This gear turns a toy's wheel axle from a small motor, with a reduction of 5.33. Positions are in mm along the axle from its middle.

- Pinion: PA6, 12 teeth, module 0.5, 20 degrees, profile shift +0.4, outside diameter 7.4, root diameter 4.85. It reaches from 35.3 to 41.3.
- Centre distance: 19.2 in use, 19.0 when the toy is lifted. The teeth must never jam.
- Axle: 2.0 plain wire, with straight knurls 2.13 to 2.17 across from -45 to -43 and from 41 to 45. The gear is pressed on by hand from the negative end, over the first knurl, and must not slip.
- The gear fills the space from 35.5 to 43 between a collar and a wheel hub, and so sets the axle's end play. The axle shifts by 0.5 each way.
- Torque: 0.027 N m. Speed: 1,030 rpm. No grease.
- The deck's edge is at 34.
- 20,000 a year.

Running dry against a small pinion asks for acetal, and 20,000 toothed pieces a year for a mould.

The reduction gives 64 teeth. They take the shift of -0.4 that matches the pinion's. At 19.2 mm normal teeth would overlap too briefly, so the addendum is 1.3 modules: the outside diameter is 32.9 mm and the contact ratio 1.36. At 19.0 mm, 0.125 mm is still free at the tips, and the teeth are 0.1 mm thinner for backlash.

The 2 mm face lies from 38.25 to 40.25, so it stays on the pinion through all end play. The tooth force is 27 / 16 = 1.7 N, about 6 MPa.

Bosses of 2.75 mm at each side make up the 7.5 mm length and keep the gear square. The 2.02 mm bore slides on the wire between the knurls and ends with its last 2 mm on the second one. The first knurl marks the bore on the way, so the grip needs a test. The web is 1.5 mm thick and carries the gate, so both boss ends stay flat.

CAD program (CadQuery, mm):

```python
"""Drive gear. z = 0 is the side of the teeth at 40.25 on the axle, and +z points to the axle's middle."""

import math
import cadquery as cq

PLY = 2.5  # three-ply basswood, ordered sanded to this thickness
BORE_LEAD_IN = 0.3
DRAFT = 1  # degrees
AXLE_L = 100
AXLE_BORE = 2.02  # in the gears: they slide on the plain wire, and only the knurls' crests bite
END_PLAY = 0.5  # at each collar
COLLAR_L = 7  # from the plate that carries the axle to the gear, less the end play
HANGER_X = 9.5  # two plywood plates carry the axle on the gear's side: the inner one's face toward the axle's middle
HANGER_PITCH = 16
HANGERS_END = HANGER_X + HANGER_PITCH + PLY  # the outer plate's face toward the gear
FAR_LUG_X = -35.5  # outer face of the plate that carries the axle near its negative end
MODULE = 0.5
PRESSURE_ANGLE = 20
BACKLASH = 0.1  # off the large gears' teeth
SHIFT = 0.4  # added to the pinion and taken from the drive gear
TIP_CLEARANCE = 0.25  # modules, at the centre distance of 19.0
ROOT_R = 0.3 * MODULE
HUB_L = AXLE_L / 2 + FAR_LUG_X - END_PLAY - COLLAR_L  # of each wheel hub; the one at the negative end reaches a second collar
BOSS_D = 4.5
BOSS_R = 0.5  # at its root
DRIVE_TEETH = 64
DRIVE_FACE = 2
DRIVE_WEB = 1.5
DRIVE_RECESS_D = 27
DRIVE_RECESS_SLOPE = 60  # degrees
DRIVE_ADDENDUM = 1.3  # modules: long teeth keep the contact ratio at 1.36
DRIVE_FROM = HANGERS_END + END_PLAY + COLLAR_L
DRIVE_L = AXLE_L / 2 - HUB_L - DRIVE_FROM  # over both bosses, from the near collar to the near hub
DRIVE_BOSS = (DRIVE_L - DRIVE_FACE) / 2


def polar(radius, degrees):
    return radius * math.cos(math.radians(degrees)), radius * math.sin(math.radians(degrees))


def gear_outline(teeth, shift=0, addendum=1, mate_addendum=1, backlash=BACKLASH):
    """Involute teeth; the first one points along +x."""
    alpha, pitch_r = math.radians(PRESSURE_ANGLE), MODULE * teeth / 2
    base_r, tip_r, root_r = pitch_r * math.cos(alpha), pitch_r + MODULE * (addendum + shift), pitch_r - MODULE * (mate_addendum + TIP_CLEARANCE - shift)
    thickness = MODULE * (math.pi / 2 + 2 * shift * math.tan(alpha)) - backlash

    def half_angle(radius):
        angle = math.acos(min(base_r / radius, 1))
        return math.degrees(thickness / (2 * pitch_r) + math.tan(alpha) - alpha - math.tan(angle) + angle)

    step = 360 / teeth
    flank_r = root_r + 0.4 * (tip_r - root_r)
    outline = cq.Workplane("XY").moveTo(*polar(root_r, -half_angle(root_r)))
    for middle in (k * step for k in range(teeth)):
        outline = (
            outline
            .threePointArc(polar(flank_r, middle - half_angle(flank_r)), polar(tip_r, middle - half_angle(tip_r)))
            .threePointArc(polar(tip_r, middle), polar(tip_r, middle + half_angle(tip_r)))
            .threePointArc(polar(flank_r, middle + half_angle(flank_r)), polar(root_r, middle + half_angle(root_r)))
            .threePointArc(polar(root_r, middle + step / 2), polar(root_r, middle + step - half_angle(root_r)))
        )
    return (
        cq.Sketch()
        .face(outline.close().val())
        .vertices()
        .filter(lambda v: math.isclose(math.hypot(v.X, v.Y), root_r, abs_tol=1e-4))
        .fillet(ROOT_R)
        .reset()
    )


def tapered(diameter, length, taper, z, direction):
    """A round piece that starts at z and narrows by the taper, in degrees."""
    r = diameter / 2
    return cq.Workplane(
        obj=cq.Solid.makeCone(r, r - length * math.tan(math.radians(taper)), length, cq.Vector(0, 0, z), cq.Vector(0, 0, direction))
    )


def shaft_bore(diameter, length):
    """The bore of a plastic piece that is pushed on a shaft, with a lead-in at both ends."""
    r = diameter / 2
    return (
        cq.Workplane("XZ")
        .polyline([(0, 0), (r + BORE_LEAD_IN, 0), (r, BORE_LEAD_IN), (r, length - BORE_LEAD_IN), (r + BORE_LEAD_IN, length), (0, length)])
        .close()
        .revolve(360, (0, 0, 0), (0, 1, 0))
    )


result = (
    cq.Workplane("XY")
    .placeSketch(gear_outline(DRIVE_TEETH, -SHIFT, DRIVE_ADDENDUM))
    .extrude(DRIVE_FACE)
    .cut(tapered(DRIVE_RECESS_D, DRIVE_FACE - DRIVE_WEB, DRIVE_RECESS_SLOPE, DRIVE_FACE, -1))
    .union(tapered(BOSS_D, DRIVE_FACE + DRIVE_BOSS - DRIVE_WEB, DRAFT, DRIVE_WEB, 1))
    .union(tapered(BOSS_D, DRIVE_BOSS, DRAFT, 0, -1))
    .edges("%CIRCLE")
    .filter(lambda edge: math.isclose(edge.radius(), BOSS_D / 2, abs_tol=1e-4))
    .fillet(BOSS_R)
    .cut(shaft_bore(AXLE_BORE, DRIVE_L).translate((0, 0, -DRIVE_BOSS)))
)
```
